- Job: the base of a surveying instrument's levelling mount. It stands on a flat tripod head (Z = 0) and carries three foot screws.
- Foot screws: at 60°, 180° and 300° on a radius of 61 mm. Each ends in a 90° cone that is 12 mm across at Z = 9, under a collar 13 mm across. They must stand without play, though levelling and heat change their spacing slightly.
- A flat spring plate lies on top at Z = 11 and presses each screw down with 80 N.
- Centre: a bush with an M22 × 1 thread from Z = 5.6 upward, and a flange 28 mm across from Z = 0.5 to 4. The tripod's screw pulls it down; take 1 kN.
- Outdoors, in rain and grit.
- 3,000 a year.

The plate must be stiff, light and steady on the tripod, and 3,000 a year pays for a die. It is cast in A380, machined and painted.

Each cone gets a 90° V that is 0.6 mm longer along the radius than across it. The flanks hold the screw sideways, while the run lets the spacing change. Three such seats fix the mount's centre. They are cut in one set-up with the centre thread.

The outline is a triangle with blunt corners, 11 mm high. It is cored from below to a 4 mm roof, with bosses 21 mm across under the feet and 36 mm round the bush. The middle of each side is relieved by 1 mm, so that the outer edge bears at its corners. The boss round the bush ends at Z = 0.5, level with the bush's flange. If it reached down to Z = 0 as well, it would take the screw's pull from the corners where it meets the tripod head, and the plate could rock on it.

The bush engages 5.4 mm of thread. At 1 kN the shear is about 1,000 / (π × 21.5 × 5.4 / 2) = 5.5 MPa, so the casting needs no insert.

The model, in FreeCAD:

```python
"""Foot plate."""

import math
import FreeCAD as App
import Part
from FreeCAD import Vector

DRAFT = 1
FOOT_R, FOOT_ANGLES = 61, (60, 180, 300)
PLATE_TIP = 70.5
PLATE_END = 8
PLATE_H = 11
FOOT_TIP_D = 13
VEE_Z, VEE_D, VEE_RUN = 9, 12, 0.3  # each foot screw's cone stands in a short radial V of 90 degrees: its mouth, and its run each way
CENTRE_THREAD = 22

ORIGIN, UP, DOWN = Vector(0, 0, 0), Vector(0, 0, 1), Vector(0, 0, -1)
SIN60, COS60, TAN30 = math.sin(math.radians(60)), 0.5, math.tan(math.radians(30))


def polar(r, angle):
    return r * math.cos(math.radians(angle)), r * math.sin(math.radians(angle))


def around(r, angles):
    return [polar(r, a) for a in angles]


def spun(shape, angles):
    """Copies of a shape, turned about the origin."""
    return [shape.rotated(ORIGIN, UP, a) for a in angles]


FEET = around(FOOT_R, FOOT_ANGLES)


def outline(foot_arcs, z):
    """A closed wire: the arcs (u, v, radius, start, end) at each foot, joined by lines."""
    arcs = []
    for angle in FOOT_ANGLES:
        turn = App.Rotation(UP, angle)
        for u, v, r, start, end in foot_arcs:
            points = []
            for a in (start, (start + end) / 2, end):
                x, y = polar(r, a)
                points.append(turn.multVec(Vector(u + x, v + y, 0)) + Vector(0, 0, z))
            arcs.append(points)
    edges = []
    for points, following in zip(arcs, arcs[1:] + arcs[:1]):
        edges.append(Part.Arc(*points).toShape())
        if (following[0] - points[2]).Length > 1e-6:
            edges.append(Part.LineSegment(points[2], following[0]).toShape())
    return Part.Wire(edges)


def triangle(inset, z):
    """The plate's outline, with its round corners."""
    r = 2 - inset
    u = PLATE_TIP - inset - r
    v = PLATE_END - (inset + r) * TAN30
    return outline([(u, -v, r, -60, 0), (u, v, r, 0, 60)], z)


def hollow(inset, z):
    """The room inside the 4 mm wall, clear of the bosses at the feet."""
    r, boss_r = 1.6 - inset, 21 / 2 + inset
    wall = 4 + inset
    side = (PLATE_TIP - wall) * COS60 + (PLATE_END - wall * TAN30) * SIN60
    # centre of the round corner between the wall and the boss
    n = side - r
    t = FOOT_R * SIN60 - math.sqrt((boss_r + r) ** 2 - (n - FOOT_R * COS60) ** 2)
    u, v = n * COS60 + t * SIN60, n * SIN60 - t * COS60
    touch = math.degrees(math.atan2(-v, FOOT_R - u))
    return outline([
        (u, -v, r, -60, -touch),
        (FOOT_R, 0, boss_r, 180 - touch, 180 + touch),
        (u, v, r, touch, 60),
    ], z)


def cone(start, end, d, taper, at=(0, 0)):
    """A round prism along Z; it narrows toward the end by the taper."""
    h = abs(end - start)
    return Part.makeCone(d / 2, d / 2 - h * math.tan(math.radians(taper)), h,
                         Vector(at[0], at[1], start), UP if end > start else DOWN)


def cored():
    """The room that a die's core leaves, with round corners at its bottom."""
    h = PLATE_H - 4
    core = Part.makeLoft([hollow(0, 0), hollow(h * math.tan(math.radians(3)), h)], True, True)
    core = core.cut(cone(0, h, 36, -3))
    return core.makeFillet(1, [e for e in core.Edges if e.CenterOfMass.z > h - 0.01])


def foot_plate_casting():
    inset = PLATE_H * math.tan(math.radians(DRAFT))
    plate = Part.makeLoft([triangle(0, 0), triangle(inset, PLATE_H)], True, True)
    plate = plate.cut(cored())
    pockets = spun(Part.makeBox(15, 64, 1, Vector(30, -32, 0)), (0, 120, 240))  # the outer edge bears at its corners
    pockets.append(Part.makeCylinder(38 / 2, 0.5))  # and the boss round the bush stays clear of the tripod head
    pockets += [cone(PLATE_H, VEE_Z, FOOT_TIP_D + 1.2, 3, at) for at in FEET]
    pockets += [cone(VEE_Z, VEE_Z - 4, VEE_D - 1.4, 45, at) for at in FEET]
    pockets.append(cone(0, 4, 29, 3))
    pockets.append(cone(PLATE_H, 4, CENTRE_THREAD - 1.4, DRAFT))
    for pocket in pockets:
        plate = plate.cut(pocket)
    return plate.removeSplitter()


def vee_seat():
    r, apex = VEE_D / 2, VEE_Z - VEE_D / 2
    x = FOOT_R - VEE_RUN
    profile = Part.makePolygon([Vector(x, 0, apex), Vector(x, r, VEE_Z), Vector(x, -r, VEE_Z), Vector(x, 0, apex)])
    seat = Part.Face(profile).extrude(Vector(2 * VEE_RUN, 0, 0))
    half = Part.makeCone(0, r, r, Vector(0, 0, apex), UP, 180)
    for s in (-1, 1):
        end = half.rotated(ORIGIN, UP, -90 * s).translated(Vector(FOOT_R + s * VEE_RUN, 0, 0))
        seat = seat.fuse(end)
    return seat.removeSplitter()


plate = foot_plate_casting()
for seat in spun(vee_seat(), FOOT_ANGLES):
    plate = plate.cut(seat)

# the centre bush screws in, so that the tripod's screw pulls on the plate itself
thread = Part.makeCylinder(CENTRE_THREAD / 2, PLATE_H - 2 + 0.3, Vector(0, 0, PLATE_H + 0.3), DOWN)  # at the major diameter
result = plate.cut(thread).removeSplitter()
Part.show(result)
```
